At the rear end of each boom of a drone, a metal pod half carries a lift motor on top, and this piece closes the pod from below; it carries no load, but every gram here must be balanced by weight in the nose. From the motor's axis, on the joint plane: a 35 mm boom ends at the axis and runs forward, a metal clamp begins 24 mm along it and reaches 20 mm down, and the pod half above has a 33 mm radius with a 34.5 mm rim. Two M3 screws join the halves, 25.5 mm behind the axis and 27.5 mm to either side, one from each half. A cover closes the rear face, 34 mm behind the axis, with M2.5 screws 20 mm to either side and 16 mm down. The motor's speed controller is stuck to the inside of the cover and reaches 16 mm below the joint plane and 15.5 mm to one side; its leads come out of the boom. It should match the front pods, which carry a second motor, 67 mm across and 24 mm high, below. Rain must drain; 200 are needed a year.

With no load to carry, weight decides. PA12 has well under half the density of aluminium, and powder printing allows 1.5 mm walls round a hollow shape. It is painted.

The outline repeats the metal half's 33 mm wall and 34.5 mm rim. The shell ends 0.3 mm short of the clamp, and the boom's opening is 35.6 mm, so neither presses on the nylon. Only the floor runs on under the clamp.

One ear has a plain 3.4 mm hole for the screw that goes up into the metal. The other has a pocket for a brass M3 insert, because the second screw comes down and nylon threads would wear. Two more pockets in the rear face take M2.5 inserts for the cover.

Below the 23 mm deep body hangs an open skirt, 64 mm across and 18 mm high, which carries on the look of the front pods' lower motors. A 4 mm hole in the floor drains the pod.

The model, in CadQuery:

```python
"""Pod base. The fairing under a rear pod, with a skirt in the lower motor's place. It carries no load; nylon, as weight at the tail costs balance.
Drawn upside down, from the motor's axis on the joint plane: x runs to port, y forward along the boom and z down, so POD_FRONT is the rear face."""

import cadquery as cq

BOOM_D = 35
POD_R = 33
POD_H = 23
POD_FRONT = -34
POD_REAR = 42
POD_FLANGE = (34.5, 8)
POD_WALL = 1.5
POD_WINDOW = 33
CAP_Y = 24
FRONT_LUGS = [(26, POD_FRONT, 2), (32, -28, 4), (32, -23.5, 3), (24, -15, 0)]
POD_EARS = ((27.5, -25.5), (23, 34.5))
COVER_SCREW = (20, 16)
SKIRT_D, SKIRT_H = 64, 18


def symmetric(corners, height):
    """The prism that the port half's corners (x, y, radius) and their mirror images enclose."""
    port = [(x, y) for x, y, r in corners]
    starboard = [(-x, y) for x, y in port[::-1]]
    body = cq.Workplane("XY").polyline(port + starboard).close().extrude(height)
    for x, y, r in corners:
        if r:
            body = (
                body.edges("|Z")
                .filter(lambda e: abs(abs(e.Center().x) - x) < 0.01 and abs(e.Center().y - y) < 0.01)
                .fillet(r)
            )
    return body


def pod_outline(radius, z0, z1):
    height = z1 - z0
    window = cq.Workplane("XY").center(0, POD_FRONT - 1).rect(POD_WINDOW, 4).extrude(height)
    return (
        cq.Workplane("XY")
        .circle(radius)
        .extrude(height)
        .cut(window)
        .union(symmetric(FRONT_LUGS, height))
        # the sharp corners between the lugs and the round
        .edges("|Z")
        .filter(lambda e: -22 < e.Center().y < -15)
        .fillet(3.5)
        .translate((0, 0, z0))
    )


def pod_pocket(end, height):
    """The room for controllers and leads, open toward the cover"""
    beyond = cq.Workplane("XY").center(0, end + 20).rect(2 * POD_R, 40).extrude(height)
    window = cq.Workplane("XY").center(0, POD_FRONT).rect(POD_WINDOW, 24).extrude(height)
    return (
        cq.Workplane("XY")
        .circle(POD_R - POD_WALL)
        .extrude(height)
        .cut(beyond)
        .edges("|Z")
        .edges(">Y")
        .fillet(4.2)
        .union(window)
    )


floor, end, (ear_x, ear_y) = POD_H - POD_WALL, CAP_Y - 0.3, POD_EARS[0]

skirt = (
    cq.Workplane("XY", origin=(0, 0, POD_H))
    .circle(SKIRT_D / 2)
    .extrude(SKIRT_H)
    .faces(">Z")
    .edges()
    .chamfer(0.4)
)
p = (
    pod_outline(POD_FLANGE[0], 0, POD_FLANGE[1])
    .union(pod_outline(POD_R, POD_FLANGE[1], POD_H))
    .union(skirt)
)

p = p.cut(
    cq.Workplane("XY", origin=(-2 * POD_R, end, 0))
    .box(4 * POD_R, POD_REAR - end, floor, centered=False)
)
p = p.cut(pod_pocket(end - POD_WALL, floor))
p = p.cut(cq.Workplane("XZ").circle((BOOM_D + 0.6) / 2).extrude(-POD_REAR))
p = p.cut(
    cq.Workplane("XY", origin=(0, 0, POD_H)).circle(SKIRT_D / 2 - POD_WALL).extrude(SKIRT_H)
)
p = p.cut(cq.Workplane("XY").center(0, -POD_R / 3).circle(4 / 2).extrude(POD_H))  # drain
p = p.cut(cq.Workplane("XY").center(ear_x, ear_y).circle(3.4 / 2).extrude(POD_H))
p = p.cut(cq.Workplane("XY").center(-ear_x, ear_y).circle(4 / 2).extrude(6))
p = p.cut(cq.Workplane("XY").center(-ear_x, ear_y).circle(3.4 / 2).extrude(9))
p = p.cut(
    cq.Workplane("XZ", origin=(0, POD_FRONT, 0))
    .pushPoints([(-COVER_SCREW[0], COVER_SCREW[1]), COVER_SCREW])
    .circle(3.5 / 2)
    .extrude(-6.5)
)

result = p
```
